This frame fills the gap between the middle and bottom layers of a small servo housing. Datum: centre of the housing's base, x lengthwise, z up, mm.

The middle case meets it at z 11.5 with a tongue 39.3 x 18.8, 0.7 deep. The bottom case meets it at z 6.5 with a recess 39.4 x 18.9, 0.7 deep. The whole housing must pass a 41.5 x 21 cut-out. A motor of 16 diameter passes through at x 10.25. Four clamping screws of 2 diameter pass at (±17.6, ±7.3).

A circuit board lies below, its upper face at z 5.8 and its long edges at y ±8.55, from x −17.8 to 1.9. It must not lift. At the −x end a rubber cable relief, neck 6.4 wide and 3.5 high, is centred on the z 6.5 seam and is to be squeezed to 3.2.

The frame sees only screw clamping, dust and vibration. We build 60,000 servos a year.

The frame is only squeezed between its neighbours. No screw bites into it and no shaft runs in it, so moulded ABS is enough.

The outline is 40.5 x 20 mm at the lower seam and narrows by 0.6 degrees of draft toward the upper one. The wall is 1.2 mm and thickens at the corners round the four 2.3 mm screw holes. That leaves the middle open for the motor.

A recess in the upper rim takes the middle case's tongue. A tongue below enters the bottom case, with 0.05 mm of play a side. The steps make a crooked path for dust.

Four ribs, 1 mm wide, run down the long walls and end at z 5.8. They overlap the board's edges by 0.6 mm and keep it from lifting.

The end wall has the upper half of the relief's notch, 6.4 mm wide and 1.6 mm high. Closing the case on it squeezes the rubber by 0.3 mm.

The part in CadQuery (millimetres):

```python
"""Spacer frame."""

import math
import cadquery as cq

LENGTH = 40.5
WIDTH = 20
CORNER = 1.3
DRAFT, WALL = 0.6, 1.2
SEAM_LOW = 6.5
SEAM_MID = 11.5
SPACER_PROUD = 0.05
RIM, LIP, LIP_PLAY = 0.5, 0.7, 0.05
SCREW_X = 17.6
SCREW_Y = 7.3
SCREW_HOLE = 2.3
SCREW_BOSS = 2.2
LEDGE_XS, LEDGE_WIDTH, LEDGE_Y = (-13.9, -1.4), 1, 7.9
LEAD_Z = SEAM_LOW
RELIEF_WIDTH = 6.4
RELIEF_HEIGHT = 3.2
CORNERS = [(sx * SCREW_X, sy * SCREW_Y) for sx in (-1, 1) for sy in (-1, 1)]


def level(z):
    return cq.Workplane("XY", origin=(0, 0, z))


def plan(inset, z):
    """The case's outline, drawn in by inset."""
    outline = (
        cq.Sketch()
        .rect(LENGTH - 2 * inset, WIDTH - 2 * inset)
        .vertices()
        .fillet(CORNER - inset)
    )
    return level(z).placeSketch(outline)


def room(inset, z, boss=SCREW_BOSS, corner=0.5):
    """The inside of a case layer, between its four screw bosses."""
    walls = ">X or <X or >Y or <Y"
    return (
        cq.Sketch()
        .rect(LENGTH - 2 * inset, WIDTH - 2 * inset)
        .push([(x + boss * x / abs(x), y + boss * y / abs(y)) for x, y in CORNERS])
        .rect(4 * boss, 4 * boss, mode="s")
        .reset()
        .vertices(f"not ({walls})")
        .fillet(boss)
        .reset()
        .vertices(walls)
        .fillet(corner)
        .reset()
        .moved(cq.Location(cq.Vector(0, 0, z)))
    )


def drafted_room(z, height):
    """The room, narrowing by the mould's draft as it rises."""
    lean = height * math.tan(math.radians(DRAFT))
    return (
        cq.Workplane("XY")
        .placeSketch(
            room(WALL, z),
            room(WALL + lean, z + height, SCREW_BOSS + lean, 0.5 - lean),
        )
        .loft(ruled=True)
    )


def ledge(z, height):
    """A rib on the side wall that pinches the board's edge, narrower at its foot."""
    lean = height * math.tan(math.radians(DRAFT))
    return (
        level(z)
        .rect(LEDGE_WIDTH - 2 * lean, 1.2 - 2 * lean)
        .workplane(offset=height)
        .rect(LEDGE_WIDTH, 1.2)
        .loft(ruled=True)
    )


def relief_notch():
    """The way for the strain relief, half in the spacer frame and half in the bottom case"""
    return (
        cq.Workplane("XY")
        .box(4, RELIEF_WIDTH, RELIEF_HEIGHT)
        .edges("|X")
        .fillet(0.5)
        .translate((-LENGTH / 2, 0, LEAD_Z))
    )


def make_spacer_frame():
    foot, floor = SEAM_LOW - LIP, SEAM_MID - LIP
    frame = (
        plan(0, SEAM_LOW)
        .extrude(SEAM_MID - SEAM_LOW, taper=DRAFT)
        .union(plan(SPACER_PROUD + RIM + LIP_PLAY, foot).extrude(LIP))
        .cut(plan(SPACER_PROUD + RIM, floor).extrude(LIP))
        .cut(drafted_room(foot, floor - foot))
    )
    rib = ledge(foot, floor - foot)
    for x in LEDGE_XS:
        for side in (-1, 1):
            frame = frame.union(rib.translate((x, side * (LEDGE_Y + 0.6), 0)))
    screw_holes = (
        level(foot)
        .pushPoints(CORNERS)
        .circle(SCREW_HOLE / 2)
        .extrude(floor - foot, taper=DRAFT)
    )
    return frame.cut(screw_holes).cut(relief_notch())


result = make_spacer_frame()
```
